This part is the floor of a sloping magazine, down which 40 mm table tennis balls roll. One per product, 10,000 a year, used indoors.

Measure s up the slope from the lowest fastening row, and y from the midline. Two support plates lie underneath and take M3 bolts at s 0 and 20, y ±15. Side rails stand along the floor with their inner faces at y ±23.4. Their brackets take M3 screws from above: at s 30, 40 and 110 on the y -15 side, and at s 50 and 110 on the y +15 side.

A pupil may push with 8 N square to the floor at its top end, about s 115. Assume that the rails give no help. Pupils take it apart often, and other models reuse it on a 10 mm hole grid. Tooling money is short.

The floor has to carry the rail brackets up to s 110, which takes twelve rows at 10 mm. Four rows across put the outer ones at y ±15, where all the fastenings are. Extra rows on both middle lines keep it useful in other models.

I make it from 1.6 mm FR4 laminate, drilled and routed, so it needs no mould. It measures 118.5 x 38.5 mm. That leaves about 4 mm between each edge and its rail, which does no harm because the ball rests near the middle.

The worst section is the bolt row at s 20. There 8 N acts 95 mm away: 760 N mm. Five holes of 3.2 mm leave 22.5 mm of width and a section modulus of 9.6 mm³, so the stress is 79 MPa. The laminate stands several times that. The holes don't disturb the ball, which sinks 0.06 mm into one.

The part in build123d (millimetres):

```python
"""Chute floor, its underside on z = 0. x runs up the slope from the plate's middle, so the brief's s is x + 55."""

from build123d import *

PITCH = 10  # hole grid; plates have an extra row on each middle line
HOLE = 3.2  # for M3
PLATE = 1.6  # circuit-board laminate
BORDER = 8.5  # a plate is so much longer and wider than its field of holes
CORNER = 2
FLOOR_GRID = (12, 4)


def row(count, pitch=PITCH):
    """Places of a row of holes about its middle."""
    return [(k - (count - 1) / 2) * pitch for k in range(count)]


grid = FLOOR_GRID
corner = CORNER
middle_rows = True

xs, ys = (sorted({*row(count), *[0] * middle_rows}) for count in grid)
with BuildPart() as plate:
    with BuildSketch():
        RectangleRounded(2 * xs[-1] + BORDER, 2 * ys[-1] + BORDER, corner)
        with Locations([(x, y) for x in xs for y in ys]):
            Circle(HOLE / 2, mode=Mode.SUBTRACT)
    extrude(amount=PLATE)

result = plate.part
```
